- Four of these clamp a motor's aluminium housing between its end shields.
- Datum: the seat under the head, on the rear shield.
- The clamped aluminium is 99 mm long, with 3.4 mm holes. Beyond it the front shield has an M3 thread, 8 mm deep, with a 0.5 mm lead-in. Nothing may stand out of its far side.
- The head lies in a recess 4 mm deep, with walls 3.6 mm from the screw's axis on two sides. The driver comes straight from behind.
- Clamping force: 2 kN each when cold. The motor warms from 20 to 110 °C.
- Dry indoor air, some splashes at the head.
- 80,000 a year.

Heat decides the strength. Over 99 mm, aluminium outgrows steel by 99 x 11e-6 x 90 = 0.10 mm, which adds up to 1.2 kN to the 2 kN preload. On the M3 thread's 5.03 mm² that is about 630 MPa, right at the yield of grade 8.8. So the screw is 23MnB4, tempered to 10.9, and zinc plated.

At 80,000 a year it is headed from wire and its thread is rolled. The 2.7 mm shank is the rolling blank's own size, so it needs no reducing, and it stretches more evenly than a full thread.

The length of 105 mm puts 6 mm into the front shield and ends 2 mm short of its far side. Only the last 12 mm is threaded. The head, 5.5 mm across and 3 mm high, sits below the rim of its recess and takes a 2.5 mm hexagon key.

The part in FreeCAD (millimetres):

```python
"""Tie screw."""

import math
import FreeCAD as App
import Part
from FreeCAD import Vector

TIE_L, TIE_THREAD_L, TIE_SHANK = 105, 12, 2.7
TIE_HEAD_D, TIE_HEAD_H, TIE_SOCKET, TIE_SOCKET_DEPTH = 5.5, 3, 2.5, 1.6

thread = Part.makeCylinder(3 / 2, TIE_THREAD_L, Vector(0, 0, -TIE_L))
shank = Part.makeCylinder(TIE_SHANK / 2, TIE_L - TIE_THREAD_L, Vector(0, 0, TIE_THREAD_L - TIE_L))
head = Part.makeCylinder(TIE_HEAD_D / 2, TIE_HEAD_H - 0.3)
head_rim = Part.makeCone(TIE_HEAD_D / 2, TIE_HEAD_D / 2 - 0.3, 0.3, Vector(0, 0, TIE_HEAD_H - 0.3))
screw = thread.multiFuse([shank, head, head_rim]).removeSplitter()

# Hex socket, TIE_SOCKET across flats
corner_r = TIE_SOCKET / 2 / math.cos(math.pi / 6)
corners = [
    Vector(corner_r * math.cos(i * math.pi / 3), corner_r * math.sin(i * math.pi / 3), TIE_HEAD_H - TIE_SOCKET_DEPTH)
    for i in range(6)
]
socket = Part.Face(Part.makePolygon(corners + corners[:1])).extrude(Vector(0, 0, TIE_SOCKET_DEPTH))
screw = screw.cut(socket)

result = screw
Part.show(result)
```
